The top of a mobile robot's base needs a flat, hard-wearing plate behind its column, fitted and removed from the rear while the column stands. Positions are from the column's axis. The plate lies on a plastic tray whose flat top reaches 253 mm to each side and 352 mm back, with its rear corners cut off. Posts with M4 threads stand under the tray at 145 mm to each side and 315 back, and at 222 to each side and 30 back. The column's foot has parts up to 210 mm square at this level. A plinth cover round it, 262 mm wide and reaching 142 mm back, is held by M3 screws 60 mm to each side and 126 back. A matching plate meets this one at the axis. It sees hands and dropped tools but carries no regular load. We build 100 robots a year.

The tray supports the plate all over, so 3 mm of 5052-H32 is enough. The thickness follows from the screws: a countersunk M4 head sinks 2.2 mm, and the rest is left under it. Four such screws reach through the tray into the posts and leave the top flush.

The blank is cut by laser with 30 mm corner radii and stays 1 mm inside the tray's flat. A 226 mm square opening, cut in half by the front edge, leaves 8 mm round the foot and lets the plate slide in from behind. The front edge stops 0.3 mm short of the axis, for a 0.6 mm seam.

Two M3 threads for the plinth go straight into the sheet. The plate is powder-coated white. The laser leaves square edges that can cut a hand, so the whole outline, with the seam and the foot's opening, is broken by 0.25 mm on both faces before coating.

The model, in OpenSCAD:

```openscad
// Rear deck.

$fn = 96;

CLEARANCE_M4 = 4.5;
SUNK_HEAD = 2.24;  // ISO 10642, times the thread
FOOT = 220;
PLINTH_SCREWS = [60, 126];
DECK_T = 3;
DECK = [[158, -351], [252, -284], [252, 150], [220, 302], [152, 351]];
DECK_R = 30;
DECK_SCREWS = [[145, 315], [222, 30]];  // in each quarter
DECK_SEAM = 0.6;  // deck and tray come off in halves
EDGE_BREAK = 0.25;  // on cut edges that a hand meets
SIDES = [-1, 1];
eps = 0.01;

function both_halves(points) = concat(
    points,
    [for (i = [len(points) - 1 : -1 : 0]) [-points[i][0], points[i][1]]]
);

// Places children at the points of both rear quarters, on the top face.
module rear_quarters(points) {
    for (a = SIDES, p = points)
        translate([a * p[0], -p[1], DECK_T]) children();
}

module drill(d, depth) {
    translate([0, 0, -depth - eps]) cylinder(d = d, h = depth + 2 * eps);
}

module countersink(m, clearance, depth, above = 0.5) {
    head = SUNK_HEAD * m;
    sink = (head - clearance) / 2;
    drill(clearance, depth);
    translate([0, 0, -sink])
        cylinder(d1 = clearance, d2 = head + 2 * above, h = sink + above);
}

module rear_outline() {
    intersection() {
        offset(r = DECK_R) offset(delta = -DECK_R) polygon(both_halves(DECK));
        translate([-300, -400 - DECK_SEAM / 2]) square([600, 400]);
    }
}

module foot_opening(grow = 0) {
    r = 10;
    offset(r = r + grow) square(FOOT + 6 - 2 * r, center = true);
}

// The outline with both faces' edges broken.
module plate() {
    hull() {
        translate([0, 0, EDGE_BREAK])
            linear_extrude(DECK_T - 2 * EDGE_BREAK) rear_outline();
        linear_extrude(DECK_T) offset(delta = -EDGE_BREAK) rear_outline();
    }
}

// The foot opening, flared at both faces.
module opening_cutter() {
    translate([0, 0, DECK_T / 2])
        for (m = [0, 1]) mirror([0, 0, m])
            hull() {
                translate([0, 0, -eps])
                    linear_extrude(DECK_T / 2 - EDGE_BREAK + eps) foot_opening();
                translate([0, 0, DECK_T / 2 + eps])
                    linear_extrude(eps) foot_opening(EDGE_BREAK + eps);
            }
}

difference() {
    plate();
    opening_cutter();
    rear_quarters(DECK_SCREWS) countersink(4, CLEARANCE_M4, DECK_T);
    rear_quarters([PLINTH_SCREWS]) drill(3, DECK_T);
}
```
